- One of two cross members that carry the payload tray of a drone between its legs.
- Datum: the middle of the rail.
- Each end lies in a leg fitting with a 16.1 mm seat, held by a level M4 bolt 137.5 mm from the middle. The seat is free out to 152 mm.
- The tray lies on top, held by upright M4 screws 51 mm to each side of the middle, with nuts below.
- Payload 22 kg, shared by two rails; landings at 3 g.
- Rain and spray residue.
- 600 a year.

The seats ask for a 16 mm round, so the wall is what I choose. At 3 g the payload weighs 648 N, or 162 N at each tray screw. Taken as resting on its end bolts, the rail bends by 162 N x 86.5 mm = 14 N m.

The weakest section is at the tray screws, whose upright holes cut the top and bottom of the tube where it works hardest. With a 3 mm wall that leaves about 198 mm³ and 71 MPa, a quarter of the yield of 6061-T6. The thick wall has a second use: screws and bolts pass right through, and their nuts would crush a thin tube.

The rail is sawn to 303 mm, which stops about half a millimetre short of each seat's end. A jig drills the four 4.5 mm cross holes, two level and two upright, and the tube is then anodised.

The model, in CadQuery:

```python
"""Tray rail."""

import math
import cadquery as cq

M4_CLEAR = 4.5
RAIL_D = 16
RAIL_WALL = 3
SPLAY = 24
SKID_Y = 325
CUSHION_D = 44
SKID_Z = CUSHION_D / 2
TRAY_Z = 377
TRAY_SCREW_Y = 51
RAIL_Z = TRAY_Z - RAIL_D / 2
RAIL_AT = (RAIL_Z - SKID_Z) / math.cos(math.radians(SPLAY))  # along the leg from the skid
RAIL_Y = SKID_Y - RAIL_AT * math.sin(math.radians(SPLAY))
RAIL_STOP = 19
TEE_FIXING = 33

end = RAIL_Y - RAIL_STOP

tee_holes = (
    cq.Workplane("XZ")
    .pushPoints([(s * (RAIL_Y - TEE_FIXING), 0) for s in (1, -1)])
    .circle(M4_CLEAR / 2)
    .extrude(RAIL_D, both=True)
)
tray_holes = (
    cq.Workplane("XY")
    .pushPoints([(s * TRAY_SCREW_Y, 0) for s in (1, -1)])
    .circle(M4_CLEAR / 2)
    .extrude(RAIL_D, both=True)
)

result = (
    cq.Workplane("YZ")
    .circle(RAIL_D / 2)
    .circle(RAIL_D / 2 - RAIL_WALL)
    .extrude(end, both=True)
    .cut(tee_holes)
    .cut(tray_holes)
)
```
